Design the pinion that drives the output wheel of a 2.45 N·m servo, the most heavily loaded mesh in it. z in mm from the servo's underside.
- It turns freely on a fixed, hardened pin of ⌀2.005.
- Output wheel: 33 teeth, module 0.5, 20°, shift −0.4, at 11 mm centres, face z 24.8 to 29.6. The ratio is 3:1.
- It is driven by a steel wheel pressed onto its upper end: plain bore ⌀6, underside at z 29.85, top at z 32.15. A recess in its top, ⌀11 and 0.3 deep, ends the bore at z 31.85.
- Another gear on the same pin ends at z 26.15; a fixed bush starts at z 32.3.
- Stall torque is 0.87 N·m, at most 273 rpm, greased for life.
- The wheel must not slip at stall, and pressing it on must not seize the pinion on its pin.
- 20,000 a year.

Three to one on 33 teeth gives 11, with a shift of +0.4 to suit the wheel. The shift also leaves 1.3 mm of metal between the roots and the bore.

0.87 N·m at a pitch radius of 2.75 mm is 316 N on 3.4 mm of face, or over 500 MPa in the roots. That calls for case-hardened steel, turned and hobbed from bar first.

The teeth run the full 5.95 mm length. Over the upper 2.3 mm they are cut back to ⌀6.03, against a shoulder that stops the wheel at z 29.85. This gives a press seat with no separate hub.

The seat is ground after hardening, because its 0.03 of interference has to be held closely. Less might slip; more would close the bore. At 2.03 the bore starts with 0.025 of play on the pin. End play under the bush is 0.15.

The model, in FreeCAD:

```python
"""Third pinion, built up from z = 0 at its lower end, which is at z 26.2 in the servo."""

import math
import FreeCAD as App
import Part
from FreeCAD import Vector


class Gear:
    def __init__(self, module, teeth, shift, backlash, topping=0):
        self.module = module
        self.teeth = teeth
        self.shift = shift
        self.backlash = backlash
        self.topping = topping


PINION_3 = Gear(0.5, 11, 0.4, 0.01, 0.1)
PRESSURE_ANGLE = 20
GEAR_BORE = 2.03
BREAK = 0.1  # chamfer at the upper end of the wheel's seat
PINION_3_L = 5.95
STUB_3_L = 2.3
WHEEL_3_BORE = 6
STUB_PRESS = 0.03  # the stub, the wheel's seat, is ground after hardening; a tighter fit would close the bore on the pin
STUB_3_D = WHEEL_3_BORE + STUB_PRESS


def tip_d(gear):
    return gear.module * (gear.teeth + 2 + 2 * gear.shift - 2 * gear.topping)


def root_d(gear):
    return gear.module * (gear.teeth - 2.5 + 2 * gear.shift)


def toothed(gear):
    """The outline of an involute gear with round roots, a tooth on +x."""
    alpha = math.radians(PRESSURE_ANGLE)
    base, root, tip = gear.module * gear.teeth / 2 * math.cos(alpha), root_d(gear) / 2, tip_d(gear) / 2
    start, pitch = max(base, root + gear.module / 2), 2 * math.pi / gear.teeth
    middle = (start + tip) / 2

    def half(r):
        roll = math.acos(min(base / r, 1))
        return (math.pi / 2 + 2 * gear.shift * math.tan(alpha) - gear.backlash / gear.module) / gear.teeth + math.tan(alpha) - alpha - math.tan(roll) + roll

    def at(r, angle):
        return Vector(r * math.cos(angle), r * math.sin(angle), 0)

    edges = []
    for k in range(gear.teeth):
        a = k * pitch
        for points in (
            [at(r, a - half(r)) for r in (start, middle, tip)],
            [at(tip, a - half(tip)), at(tip, a), at(tip, a + half(tip))],
            [at(r, a + half(r)) for r in (tip, middle, start)],
            [at(start, a + half(start)), at(root, a + pitch / 2), at(start, a + pitch - half(start))],
        ):
            edges.append(Part.Arc(*points).toShape())
    return Part.Face(Part.Wire(edges))


gear = PINION_3
length = PINION_3_L
end = PINION_3_L
shoulder = PINION_3_L - STUB_3_L
stub_d = STUB_3_D

pinion = toothed(gear).extrude(Vector(0, 0, length))

stub, out = stub_d / 2, tip_d(gear)
seat = Part.makeCylinder(stub, end - BREAK - shoulder, Vector(0, 0, shoulder))
seat = seat.fuse(Part.makeCone(stub, stub - BREAK, BREAK, Vector(0, 0, end - BREAK)))
ring = Part.makeCylinder(out, end - shoulder, Vector(0, 0, shoulder)).cut(seat)
ring.rotate(Vector(0, 0, 0), Vector(0, 0, 1), 180 / gear.teeth)  # puts the seam in a tooth gap
pinion = pinion.cut(ring)

pinion = pinion.cut(Part.makeCylinder(GEAR_BORE / 2, length))

result = pinion
Part.show(result)
```
